800 piston rods a year are needed for a small air cylinder at up to 8 bar. The rod stands in a piston socket of 7.06 mm bore, whose floor is z 0, and carries a crosshead whose underside lies at z 41.3 and has a 5 mm centring bore, 3.3 mm deep. An M3 screw comes in at each end, reaching 7 mm into the rod from the piston and 6.2 mm from the crosshead; the pull is up to 1,530 N. Between them the rod slides through a 7.06 mm plastic bush and a lip seal for 7 mm rods, while the crosshead is steered by ways of its own. Air must not leak past the piston screw, for which a 5 × 1 mm O-ring is provided.

A lip seal wants a smooth surface that doesn't rust, so the rod is tempered stainless steel 420, turned and tapped at both ends and ground centreless. At 6.97 mm it has 0.09 mm of play in the bush; the crosshead's ways do the steering, and a tighter rod would fight them.

At the piston end a nose, 5.4 mm across and 1.6 mm long, carries the O-ring. The gap to the socket wall is 0.83 mm, which squeezes the 1 mm cord and shuts the way past the screw. A 30° lead-in above the nose spares the lip seal when the rod is pushed through.

The other end has a 4.96 mm pilot, 3 mm long, behind a square shoulder that carries the push. The M3 threads are 8.8 mm deep, more than either screw reaches. At 1,530 N a screw sees about 300 MPa.

The model, in build123d:

```python
"""Rod."""

import math
from itertools import zip_longest
from build123d import *

def sin(degrees):
    return math.sin(math.radians(degrees))


def cos(degrees):
    return math.cos(math.radians(degrees))


PITCH = {2.5: 0.45, 3: 0.5, 4: 0.7, 5: 0.8, 6: 1}  # ISO 261 coarse threads
DRILL_POINT = 140
EDGE = 0.2  # edge break
LEAD = 0.3  # lead-in chamfer
SEAL_LEAD_ANGLE = 30  # lead-in that spares a seal, from the rod's side
PIVOT_X = 18.5
PIVOT_Z = 62
CLIP_Z = 1.5
CLIP_T = 1
PAST = 1.5  # the crosshead swings the jaws of a gripper, which close so many degrees past parallel
TRACK_SLOPE = 74
TRACK_OFFSET = 3.5
PIN_X, EYE_R = 12, 2.7
ROD_D = 6.97
PILOT_D = 4.96
PILOT_L = 3
NOSE_D = 5.4
NOSE_L = 1.6
ROD_M = 3
ROD_THREAD = 8.8
ROD_DRILL = 10.5
PISTON_FLOOR = 3.2
CAP_H = 2.7
CAP_DISH = 1.6
CAP_Z = CLIP_Z + CLIP_T
PISTON_STOP_Z = CAP_Z + CAP_H - CAP_DISH
SEAL_SLOPE = math.tan(math.radians(SEAL_LEAD_ANGLE))
SEAL_LEAD = LEAD / SEAL_SLOPE


def roller_z(opening):
    """Height in the gripper of the crosshead's rollers, with the jaws open by that angle; the rod's length follows from it."""
    slope = TRACK_SLOPE - opening
    return PIVOT_Z + (TRACK_OFFSET - (PIVOT_X - PIN_X) * sin(slope)) / cos(slope)


PIN_Z = roller_z(0)
OVERTRAVEL = PIN_Z - roller_z(-PAST)
GUIDE_Z = PIN_Z - EYE_R
PISTON_Z = PISTON_STOP_Z + OVERTRAVEL
ROD_Z = PISTON_Z + PISTON_FLOOR
ROD_L = GUIDE_Z - ROD_Z


def core(m):
    """Tap drill of a metric thread."""
    return round(m - PITCH[m], 2)


def base(x, y):
    return Plane((x, y, 0), z_dir=(0, 0, -1)).location


def stepped_hole(*steps, point=True, mouth=0, sink=0):
    """The room of a hole that runs down from z = 0 in steps of (diameter, depth); mouth chamfers the first step and sink the second."""
    outline, top = [(0, 0)], 0
    for (d, depth), bevel in zip_longest(steps, (mouth, sink)[:len(steps)], fillvalue=0):
        if bevel:
            outline.append((d / 2 + bevel, -top))
        outline += [(d / 2, -top - bevel), (d / 2, -depth)]
        top = depth
    outline.append((0, -top - point * steps[-1][0] / 2 / math.tan(math.radians(DRILL_POINT / 2))))
    with BuildPart(mode=Mode.PRIVATE) as hole:
        with BuildSketch(Plane.XZ):
            Polygon(*outline, align=None)
        revolve(axis=Axis.Z)
    return hole.part


r, nose, pilot, top = ROD_D / 2, NOSE_D / 2, PILOT_D / 2, ROD_L + PILOT_L
with BuildPart() as rod:
    with BuildSketch(Plane.XZ):
        Polygon((0, 0), (nose - LEAD, 0), (nose, LEAD), (nose, NOSE_L), (r - LEAD, NOSE_L), (r, NOSE_L + SEAL_LEAD),
                (r, ROD_L - EDGE), (r - EDGE, ROD_L), (pilot, ROD_L), (pilot, top - LEAD), (pilot - LEAD, top), (0, top), align=None)
    revolve(axis=Axis.Z)
    with Locations(base(0, 0), (0, 0, top)):
        add(stepped_hole((ROD_M, ROD_THREAD), (core(ROD_M), ROD_DRILL)), mode=Mode.SUBTRACT)

result = rod.part
```
